In a robot's vertical axis, two guide blocks on one upright rail keep a carriage from tilting. This part joins the blocks to the carriage. The datum is midway between the blocks, on the rail's centre line.

- Blocks: centres 17.5 mm above and below. Each has four M3 threads, 3.5 mm deep, at ±7.5 mm along the rail and ±10 mm across.
- Carriage: a flat ear on the opposite face, from 18 mm above to 6 mm below the datum, with two M5 screws coming through it toward this part, 8 mm beyond its face, 12.5 mm above and 0.5 mm below the datum.
- Load: 29 N·m tilting the carriage, which pulls one block and pushes the other with 0.83 kN, reversing at every stroke.
- Room: 15 mm to each side of the centre line.
- It moves at 1 m/s, so mass counts.
- 300 a year, dry and enclosed.

Both faces must be flat and parallel or the blocks bind, so this is a milled plate, in 6061 to keep the moving mass low. It measures 62 × 27 × 10 mm, inside the 30 mm of room.

Thickness comes from the screws. The M3 heads must lie below the ear's face, so they get counterbores 5 mm deep. The 5 mm left under them lets an M3 × 8 enter the block by 3 mm, short of the bottom of its thread. Each of a block's four screws then sees about 0.2 kN.

The M5 threads go right through. The screws fill 8 mm of them, 1.6 times their diameter and enough in 6061, and end 2 mm short of the blocks. Tilting about the ear's lower edge, the upper M5 takes roughly 1.4 kN, well within its preload. The plate is left bare.

The part in FreeCAD (millimetres):

```python
"""Saddle. It lies on the guide blocks with z = 0, and x runs up the rail from the datum."""

import FreeCAD as App
import Part
from FreeCAD import Vector


def paired(xs, y):
    """Places to both sides of the centre line."""
    return [(x, side * y) for x in xs for side in (-1, 1)]


def shifted(places, x):
    return [(x + u, v) for u, v in places]


CLEAR = {3: 3.4, 4: 4.5, 5: 5.5, 6: 6.6, 8: 9, 10: 11}  # ISO 273 medium
BLOCK_WIDE = 27
BLOCK_PITCH = 35
BLOCK_TAPS = paired((-7.5, 7.5), 10)
SADDLE_T, SADDLE_LONG, SADDLE_DROP, SADDLE_SEAT, SADDLE_TAPS = 10, 62, 18, (6, 5), (5.5, 18.5)


def level(places, z):
    return [Vector(x, y, z) for x, y in places]


def through(shape, places, d, depth):
    return shape.cut([Part.makeCylinder(d / 2, depth, at - Vector(0, 0, depth)) for at in places])


BLOCKS = [(side * BLOCK_PITCH / 2, 0) for side in (1, -1)]
SADDLE_HOLES = [at for x, _ in BLOCKS for at in shifted(BLOCK_TAPS, x)]
SADDLE_BOLTS = [(SADDLE_DROP - z, 0) for z in SADDLE_TAPS]

saddle = Part.makeBox(SADDLE_LONG, BLOCK_WIDE, SADDLE_T, Vector(-SADDLE_LONG / 2, -BLOCK_WIDE / 2, 0))
saddle = saddle.makeFillet(2, [e for e in saddle.Edges if abs(e.CenterOfMass.z - SADDLE_T / 2) < 1e-6])
saddle = through(saddle, level(SADDLE_HOLES, SADDLE_T), CLEAR[3], SADDLE_T)
saddle = through(saddle, level(SADDLE_HOLES, SADDLE_T), *SADDLE_SEAT)
saddle = through(saddle, level(SADDLE_BOLTS, SADDLE_T), 5, SADDLE_T)

result = saddle
Part.show(result)
```
